The arm hangs a small gripper from a clamp and carries its pitch joint. Take the pitch axis as datum, horizontal, crossing the arm's upright axis.

Above, a slit clamp with a 14 mm bore, 15 mm long, pinches the arm. The pitch axis must be settable anywhere from 16 to 36 mm under the clamp, and the arm must turn in it. A bar runs past with its face 15 mm from the arm's axis, so the arm should clear it in every direction.

Below, a swinging link 10 mm thick, with a round end of 10 mm radius, lies flat against the plane through the arm's axis. Its pivot bush, 16.92 mm in diameter, stands 1 mm beyond that plane into the arm. On the link's outer side the bush has a flange, 20 mm in diameter and 2 mm thick. The bush has two M5 threads, 4.5 mm above and below the pitch axis, whose screws come from the arm's far side at 5 kN each.

A jammed sprue bends the arm at the clamp with 4.6 Nm. Output is 1,500 a year.

Most of the arm is round, so it is turned from 6061 bar, and the joint is then milled into its head.

The shaft is 13.96 mm in diameter and 40 mm long. With 15 mm in the clamp, 25 mm is left, which sets the pitch axis 14 to 39 mm under the clamp. A 10 mm bore, 32 mm deep, saves about 7 g. The tube's section modulus, taken at a groove, is about 178 mm³, so 4.6 Nm gives 26 MPa. Shallow grooves every 10 mm help to repeat a height.

The head is turned to 25 mm diameter and milled to 19 mm width, so it stays 2.5 mm clear of the bar at any heading. Its far face, which carries the screw heads, lies 8 mm from the arm's axis. At 9.5 mm, as on a square head, they would stand 15.1 mm out, sweep a radius of 15.6 mm at their rims and foul the bar by 0.6 mm when they are turned toward it at its height. At 8 mm they sweep 14.1 mm and stay 0.9 mm clear. The bush's flange, its edge broken by only 0.3 mm, sweeps 15.4 mm, so the joint still misses the brief by 0.4 mm. The bush's designer is therefore asked for a 1.5 mm chamfer on the flange's outer edge, which will bring it 0.3 mm clear. Half of the head is cut away up to 10.2 mm over the pitch axis, just above the link's round end. The cheek that remains is 8 mm thick. A recess 1.5 mm deep locates the bush without letting it bottom, and the screws pass through 5.5 mm holes.

The part in CadQuery (millimetres):

```python
"""Arm."""

from math import radians, tan
import cadquery as cq

RUN = 0.04  # running clearance, off the shaft
EDGE = 0.3  # broken edges and lead-ins
CLEAR = {3: 3.4, 4: 4.5, 5: 5.5}
ARM_D, ARM_L, ARM_LEAD = 14, 40, 0.5
ARM_BORE, ARM_BORE_L = 10, 32
MARK_PITCH, MARK_W, MARK_DEPTH = 10, 0.5, 0.15  # setting grooves
HEAD_W, HEAD_D, HEAD_R, HEAD_BEVEL = 19, 25, 8, 0.6  # turned, then milled flat, with a rounded end
CHEEK = 8  # from the arm's axis to the head's far face, so that the screw heads on it clear the bar
HEAD_TOP, HEAD_ROOF = 14, 10.2  # over the pitch axis
ELBOW_PITCH = 9
PILOT_DEPTH = 1.5
BUSH_D = 17
MARKS = [HEAD_TOP + at for at in range(MARK_PITCH, ARM_L, MARK_PITCH)]

top, r = HEAD_TOP + ARM_L, (ARM_D - RUN) / 2

blank = (
    cq.Workplane("XY", origin=(0, 0, -HEAD_W))
    .circle(HEAD_D / 2)
    .extrude(HEAD_W + HEAD_TOP)
    .faces(">Z")
    .chamfer(HEAD_BEVEL)
)
head = (
    cq.Workplane("YZ", origin=(-HEAD_W / 2, 0, 0))
    .center(0, (HEAD_TOP - HEAD_W / 2) / 2)
    .rect(HEAD_W, HEAD_TOP + HEAD_W / 2)
    .extrude(HEAD_W / 2 + CHEEK)
    .edges("|X")
    .edges("<Z")
    .fillet(HEAD_R)
    .intersect(blank)
    .cut(
        cq.Workplane("XY")
        .box(HEAD_D, HEAD_D, HEAD_D, centered=(False, True, False))
        .translate((-HEAD_D, 0, HEAD_ROOF - HEAD_D))
    )
)

marks = [
    point
    for z in MARKS
    for point in [
        (r, z - MARK_W / 2),
        (r - MARK_DEPTH, z - MARK_W / 2),
        (r - MARK_DEPTH, z + MARK_W / 2),
        (r, z + MARK_W / 2),
    ]
]
tube = (
    cq.Workplane("XZ")
    .polyline([
        (0, HEAD_TOP),
        (r, HEAD_TOP),
        *marks,
        (r, top - ARM_LEAD),
        (r - ARM_LEAD, top),
        (ARM_BORE / 2 + EDGE, top),
        (ARM_BORE / 2, top - EDGE),
        (ARM_BORE / 2, top - ARM_BORE_L),
        (0, top - ARM_BORE_L - ARM_BORE / 2 / tan(radians(70))),
    ])
    .close()
    .revolve(360, (0, 0), (0, 1))
)

arm = (
    head.union(tube)
    .cut(cq.Workplane("YZ").circle(BUSH_D / 2).extrude(PILOT_DEPTH))
    .cut(cq.Workplane("YZ").circle(BUSH_D / 2 + EDGE).extrude(EDGE, taper=45))
    .cut(
        cq.Workplane("YZ")
        .pushPoints([(0, -ELBOW_PITCH / 2), (0, ELBOW_PITCH / 2)])
        .circle(CLEAR[5] / 2)
        .extrude(HEAD_W)
    )
)

result = arm
```
